- **Job:** this part stays under a toy robot's chassis for good. It closes the motor tray from above and lines up the cards and leg wires.
- **Datum:** z = 0 at the tray's rim when shut, x = 0 on the centre line, y to the rear.
- **Tray below:** 42 mm wide, y = -26.5 to 24, corners of 7 mm, floor at z = -17. The floor has 2.5 mm through holes at (0, -9.2) and (0, 17.2), each inside a 4.85 mm socket 2.5 mm deep.
- **Motor on that floor:** 20.1 mm can, 15.1 mm over flats, 25 mm long from x = -9.2, axis along x at y = 4. It must not rattle.
- **Switch:** back at z = -9, centred on (0, -18.5), 12.7 × 6.9 mm. A row of pins runs along its middle.
- **Cards above:** two of 3 mm with 2.2 mm wires between. Both have 3 mm holes at (0, -22.8), (±14, -24.3), (0, 3.2), (±14, 1.7), (0, 20.8) and (±14, 22.3). The wires run across at y = -27, -1 and 25. In the middle each has a flat V crank, 8 mm deep and 16 mm wide to the sharp corners of the wire's centre line. Bends of 2.7 mm radius on that line leave it 6.9 mm deep. The front and middle cranks point to the rear, the rear one to the front.
- **Load:** 4.7 N rotating at 150 Hz.
- **Service:** the tray comes off with a screwdriver.
- 1,000 a year.

Nine locating points above and a clamp below, all in fixed relation, point to one moulding. ABS takes both glue and tapping screws.

- **Plate:** 1.5 mm thick, with the tray's outline.
- **Pegs:** nine, 2.9 mm at the root and tapered. At 7.7 mm they end 0.5 mm inside the 8.2 mm stack of cards and wire.
- **Bosses:** two, 17 mm long, reach the tray's floor and end 0.2 mm smaller than its sockets. They take 2.2 × 9.5 tapping screws in 1.85 mm pilots. Behind the pilots they are hollow from above, so that no thick plastic sinks.
- **Motor clamp:** the can's top flat lies at z = -1.9. Two ribs reach z = -2.05, so the screws squeeze the can by 0.15 mm and no foam is needed.
- **Switch:** two ribs, 4.8 mm apart at the root, back it on either side of the pins.

Everything draws straight along z, so the mould has no slides.

The part in CadQuery (millimetres):

```python
"""Tray base. The tray's lid. Below it are two screw bosses, two ribs that clamp the motor and two that back the switch; on it stand the pegs for cards and legs. z = 0 is the plate's underside."""

import math
import cadquery as cq

DECK_Z = 35  # top of the upper card; this and the other heights named _Z count from the ground, where the plate's underside is at BASE_Z
CARD_T = 3
WIRE_D = 2.2
LEG_Y, LEG_PITCH = -1, 26
LEG_PLACES = {"front": LEG_Y - LEG_PITCH, "middle": LEG_Y, "rear": LEG_Y + LEG_PITCH}
ROOT_R = 2.7
CRANK, CRANK_WAYS = 8, {"front": 1, "middle": 1, "rear": -1}  # its depth and half width, and the way along y that it points
PEG_D, PEG_X, PEG_DRAFT, PEG_LEAD_IN, PEG_SHORT = 2.9, 14, 0.6, 0.4, 0.5  # 0.2 of play at the wire; the pegs end just inside the upper card
SADDLE_Z = DECK_Z - CARD_T - WIRE_D / 2
BELLY_Z = SADDLE_Z - WIRE_D / 2 - CARD_T
DRAFT = 1
MOTOR_D = 20.1
MOTOR_FLATS = 15.1
MOTOR_L = 25
SWITCH_H = 8
SWITCH_Y = -18.5
TRAY_W = 42
TRAY_FRONT = -26.5
TRAY_REAR = 24
TRAY_DEPTH = 17
TRAY_WALL = 1.5
TRAY_CORNER = 7
TRAY_RIB, RIB_DRAFT, RIB_FILLET, SEAT_PLAY = 1.2, 0.5, 0.4, 0.1
MOTOR_X, MOTOR_Y = -9.2, 4  # the can's front, and its axis
CRADLE_X = 6.5
CRADLE_W = 26
NIP = 0.15  # the tray's floor and the base's ribs meet the can's flats this much before rim and bosses close, so that the screws clamp it
CAP_H, BACKER_L, BACKER_GAP = 5, 8, 4.8  # the ribs over the motor, and those that back the switch on both sides of its pins
PILOT_D = 1.85
PILOT_L = 9
PILOT_LEAD_IN = 0.3
SCREW_REACH = 13.2
SCREW_PLACES = [(0, MOTOR_Y + side * SCREW_REACH) for side in (-1, 1)]
BOSS_D, BOSS_CORE_D, BOSS_DRAFT = 5, 2.6, 0.6
BASE_Z = BELLY_Z - TRAY_WALL
RIM_Z = BASE_Z - NIP
TRAY_FLOOR_Z = RIM_Z - TRAY_DEPTH
MOTOR_Z = TRAY_FLOOR_Z + MOTOR_FLATS / 2


def tan(degrees):
    return math.tan(math.radians(degrees))


def crank_pegs():
    """Seen from the middle of a wire whose crank points to +y: one peg inside the crank's tip, and one against each straight run."""
    return [(0, CRANK - ROOT_R * math.sqrt(2)), (-PEG_X, ROOT_R), (PEG_X, ROOT_R)]


def peg_places():
    return [(x, LEG_PLACES[pair] + way * y) for pair, way in CRANK_WAYS.items() for x, y in crank_pegs()]


def drafted_block(width, y0, y1, z0, z1, draft):
    """A block of these sizes at z0, whose sides lean in by draft on the way to z1."""
    return cq.Workplane("XY", origin=(0, (y0 + y1) / 2, z0)).rect(width, y1 - y0).extrude(z1 - z0, taper=draft)


def drafted_pin(diameter, z0, z1, draft):
    """A round pin of this diameter at z0, whose side leans in by draft on the way to z1."""
    length = abs(z1 - z0)
    way = cq.Vector(0, 0, 1 if z1 > z0 else -1)
    cone = cq.Solid.makeCone(diameter / 2, diameter / 2 - length * tan(draft), length, cq.Vector(0, 0, z0), way)
    return cq.Workplane(obj=cone)


def peg(length):
    """A locating peg that stands on z = 0, with a lead-in at its tip."""
    return drafted_pin(PEG_D, 0, length, PEG_DRAFT).faces(">Z").edges().chamfer(PEG_LEAD_IN)


def cross_rib(x, width, z0, z1):
    """A drafted rib across the motor, with its root at z0."""
    return drafted_block(TRAY_RIB, MOTOR_Y - width / 2, MOTOR_Y + width / 2, z0, z1, RIB_DRAFT).translate((x, 0, 0))


def motor_seat(axis_z):
    """The room of a 130 motor's can: tight on its flats, with play at its rounds."""
    front = (MOTOR_X, MOTOR_Y, axis_z)
    flats = cq.Workplane("YZ", origin=front).rect(CRADLE_W, MOTOR_FLATS).extrude(MOTOR_L)
    return cq.Workplane("YZ", origin=front).circle(MOTOR_D / 2 + SEAT_PLAY).extrude(MOTOR_L).intersect(flats)


def boss_core():
    """The hollow of a screw boss behind its pilot hole."""
    return drafted_pin(BOSS_CORE_D, TRAY_WALL, PILOT_L - TRAY_DEPTH, DRAFT)


base = (
    cq.Workplane("XY", origin=(0, (TRAY_FRONT + TRAY_REAR) / 2, 0))
    .box(TRAY_W, TRAY_REAR - TRAY_FRONT, TRAY_WALL, centered=(True, True, False))
    .edges("|Z")
    .fillet(TRAY_CORNER)
)
boss = drafted_pin(BOSS_D, 0, -TRAY_DEPTH, BOSS_DRAFT)
for x, y in SCREW_PLACES:
    base = base.union(boss.translate((x, y, 0)))
for side in (-1, 1):
    base = base.union(cross_rib(side * CRADLE_X, CRADLE_W - CAP_H, 0, -CAP_H))
    middle = SWITCH_Y + side * (BACKER_GAP + TRAY_RIB) / 2
    base = base.union(
        drafted_block(BACKER_L, middle - TRAY_RIB / 2, middle + TRAY_RIB / 2, 0, SWITCH_H - TRAY_DEPTH - NIP + SEAT_PLAY, RIB_DRAFT)
    )

# the roots of bosses and ribs, without the plate's outline
roots = cq.selectors.BoxSelector(
    (1 - TRAY_W / 2, TRAY_FRONT + 1, -0.1), (TRAY_W / 2 - 1, TRAY_REAR - 1, 0.1), boundingbox=True
)
base = base.edges(roots).fillet(RIB_FILLET)
base = base.cut(motor_seat(MOTOR_Z - BASE_Z))

pin = peg(DECK_Z - BELLY_Z - PEG_SHORT)
for x, y in peg_places():
    base = base.union(pin.translate((x, y, TRAY_WALL)))

core = boss_core()
pilot = drafted_pin(PILOT_D, -TRAY_DEPTH, PILOT_L - TRAY_DEPTH, BOSS_DRAFT)
for x, y in SCREW_PLACES:
    base = base.cut(core.translate((x, y, 0))).cut(pilot.translate((x, y, 0)))
base = base.faces("<Z").edges().chamfer(PILOT_LEAD_IN)

result = base
```
